Carries one end's lift and passes its load to two suspension pivots. Origin midway between the jacks; x points to the vehicle's end.

- On top at (0, ±190): jack housings, pilot Ø62 × 5, four M12 on 104 × 70; Ø30 rods pass at x ±70.
- Below at y 0 and ±190: gearboxes, M8 on 60 × 60. The outer two have Ø62 pilots, 6.8 long, in the jacks' holes.
- On top at (25, ±295): pivot blocks 150 × 40, two M12 66 apart. Their bores must align.
- On top at x 100: a rib 476 wide, M6 at y ±60, 110, 160, 210.
- Electronics on top, x 113 to 259, y ±135, M5 at x 122 and 250, y 0 and ±88; an upright end plate, 270 wide, at x 260.
- On top at (10, 0): a junction box, M5 at x −34 and 54.
- The lift motor's cables pass through a grommet in a Ø50 hole at (62, 85).
- Below: clips for the charging leads, M5 at (−45, ±249) and (39, ±135). Each end uses one side; both are tapped, so that the part fits either end.
- Wheels sweep a 251 radius about x −300.
- Suspension arms strike the top at x −65 and 115, y 245 to 270.
- Up to 11 kN down per jack. 200 a year.

The jacks, gearboxes and pivots must stay true to each other, so they share one plate that is milled flat before anything is welded to it.

I cut it from 15 mm S355. The lift's seats are milled 1.5 mm deep on both faces, which leaves 12 mm: just enough for the two pilots, 5 and 6.8 mm long, that meet in each Ø62 bore.

- **Pivot seats:** two pockets 150.1 mm long hold the blocks in line. They reach 13 mm past the blocks inward and run out over the plate's sides, so the cutter's corner radius stays clear of the blocks.
- **Outline:** 628 mm wide under the jacks and pivots, then a 280 mm tongue for the electronics. A 256 mm radius clears the wheels by 5 mm.
- **Arm stops:** the arms strike the unmilled surface beside the seats.
- **Welding:** only the end plate is welded on, at the tongue's tip, 151 mm from the nearest seat.

Two Ø6.6 holes near the inner corners hold the plate on the mill.

The part in CadQuery (millimetres):

```python
"""Shelf. Milled as a flat plate. What stands on its seats is bolted; only the end plate is welded on, far from them. Its origin is the middle of the lift."""

import cadquery as cq

HEAVY_T = 12
BEAM_W = 40
BEAM_IN = 275
BEAM_OUT, BEAM_Y = BEAM_IN + BEAM_W, BEAM_IN + BEAM_W / 2
DUCT_D = 50
RIB_X = 1000
SHELF_FROM, SHELF_STEP, SHELF_TO, TONGUE_W = 805, 1020, 1160, 280
SHELF_T, SHELF_UNDER, FACED_TO, FACED_W, FACED_R = 15, 140, 1009, 486, 11
FACING = (SHELF_T - HEAVY_T) / 2
SWING_R = 256
DROP_X = 962
DROP_Y = 85
MODULE_X = 600
LEAD_IN = 0.5
PIVOT_X = 925
BLOCK_L = 150
BLOCK_PLAY = 0.1
JACK_X = 900
JACK_Y = 190
PILOT_D = 62
GUIDE_X = 70
GUIDE_ROOM = 34
DRIVE_X = 1086
DRIVE_YS = (-88, 0, 88)
JUNCTION_X = 910
EAR = 12
CLIP_REACH = 18
CHARGE_LANE_X = 957
CHARGE_LANE_Y = 267
MOUTH_CLIP_X = 855
INNER_CLIP_Y = 135


def grid(a, b):
    return [(x * a / 2, y * b / 2) for x in (-1, 1) for y in (-1, 1)]


def shifted(points, x, y=0):
    return [(u + x, v + y) for u, v in points]


UNITS = {
    "Servo drive": (116, 78, 29, [(42, -14, 13), (42, 14, 13), (15, -18, 5), (15, 18, 5), (-22, -16, 8), (-22, 16, 6)]),
    "Junction box": (76, 110, 30, [(x, y, 5) for x in (-5, 12, 29) for y in (-44, -22, 22, 44)] + [(-26, 0, 11)]),
}


def ears(unit, x=0, y=0):
    return [(x + side * (UNITS[unit][0] + EAR) / 2, y) for side in (-1, 1)]


CLEAR = {3: 3.4, 4: 4.5, 5: 5.5, 6: 6.6, 8: 9, 10: 11, 12: 13.5, 16: 17}
BLOCK_SCREWS = [(side * 66 / 2, 0) for side in (-1, 1)]  # under a pivot block
RIB_SCREWS = [(side * (60 + 50 * k), 0) for side in (-1, 1) for k in range(4)]
HOUSING_SCREWS = grid(104, 70)
BOX_SCREWS = grid(60, 60)
GUIDES = [(-GUIDE_X, 0), (GUIDE_X, 0)]
JACK_SPOTS = [(JACK_X, side * JACK_Y) for side in (1, -1)]
DRIVE_SCREWS = [p for y in DRIVE_YS for p in ears("Servo drive", 0, y)]
SHELF_CLAMPS = [(-72, side * BEAM_Y) for side in (-1, 1)]
SHELF_JACKS = shifted(JACK_SPOTS, -JACK_X)
SHELF_BLOCK_SCREWS = [p for side in (1, -1) for p in shifted(BLOCK_SCREWS, PIVOT_X - JACK_X, side * BEAM_Y)]
SHELF_RIB_SCREWS = [(RIB_X - JACK_X, y) for y, _ in RIB_SCREWS]
CHARGE_CLIP_SCREWS = [(MOUTH_CLIP_X, CHARGE_LANE_Y - CLIP_REACH, SHELF_UNDER - FACING, 90), (CHARGE_LANE_X - CLIP_REACH, INNER_CLIP_Y, SHELF_UNDER, 0)]
SHELF_THREADS = {8: [p for at in SHELF_JACKS + [(0, 0)] for p in shifted(BOX_SCREWS, *at)],
                 5: shifted(DRIVE_SCREWS, DRIVE_X - JACK_X) + ears("Junction box", JUNCTION_X - JACK_X)
                 + [(x - JACK_X, side * y) for x, y, *_ in CHARGE_CLIP_SCREWS for side in (-1, 1)]}


def turn(*profile):
    """Revolves a profile of (diameter, z) about Z."""
    return cq.Workplane("XZ").polyline([(d / 2, z) for d, z in profile]).close().revolve(360, (0, 0, 0), (0, 1, 0))


def seat(d, mouth, floor):
    """A fitting bore with its lead-in."""
    lead = LEAD_IN if floor > mouth else -LEAD_IN
    return turn((0, mouth), (d + 2 * LEAD_IN, mouth), (d, mouth + lead), (d, floor), (0, floor))


def circles(d, points):
    return cq.Workplane("XY", origin=(0, 0, -FACING)).pushPoints(points).circle(d / 2).extrude(SHELF_T)


def pocket(length, width, x, y, z):
    return (
        cq.Workplane("XY", origin=(x, y, z))
        .box(length, width, FACING, centered=(True, True, False))
        .edges("|Z")
        .fillet(FACED_R)
    )


def faced_area(z):
    """The shelf's seat for jacks, rib and gearboxes; it runs out over the inner edge."""
    length = FACED_TO - SHELF_FROM + 2 * FACED_R
    return pocket(length, FACED_W, FACED_TO - JACK_X - length / 2, 0, z)


def block_seat(side):
    """They hold both pivots in line, and run out over the shelf's sides."""
    return pocket(BLOCK_L + BLOCK_PLAY, BEAM_W + 2 * (FACED_R + 2), PIVOT_X - JACK_X, side * BEAM_Y, HEAVY_T)


plate = cq.Workplane("XY", origin=(SHELF_FROM - JACK_X, 0, -FACING))
step_x = SHELF_STEP - JACK_X
part = (
    plate.box(SHELF_STEP - SHELF_FROM, 2 * (BEAM_OUT - 1), SHELF_T, centered=(False, True, False))
    .union(plate.box(SHELF_TO - SHELF_FROM, TONGUE_W, SHELF_T, centered=(False, True, False)))
    .edges("|Z")
    .edges(cq.selectors.BoxSelector((step_x - 1, -TONGUE_W / 2 - 1, -SHELF_T), (step_x + 1, TONGUE_W / 2 + 1, SHELF_T)))
    .fillet(8)
    .cut(circles(2 * SWING_R, [(MODULE_X - JACK_X, 0)]))
    .cut(circles(DUCT_D, [(DROP_X - JACK_X, DROP_Y)]))
    .cut(circles(GUIDE_ROOM, [p for at in SHELF_JACKS for p in shifted(GUIDES, *at)]))
    .cut(circles(CLEAR[12], [p for at in SHELF_JACKS for p in shifted(HOUSING_SCREWS, *at)] + SHELF_BLOCK_SCREWS))
    .cut(circles(CLEAR[6], SHELF_CLAMPS + SHELF_RIB_SCREWS))
)
for size, points in SHELF_THREADS.items():
    part = part.cut(circles(size, points))
for area in (faced_area(-FACING), faced_area(HEAVY_T), block_seat(-1), block_seat(1)):
    part = part.cut(area)
for x, y in SHELF_JACKS:
    part = part.cut(seat(PILOT_D, HEAVY_T, 0).translate((x, y, 0)))

result = part
```
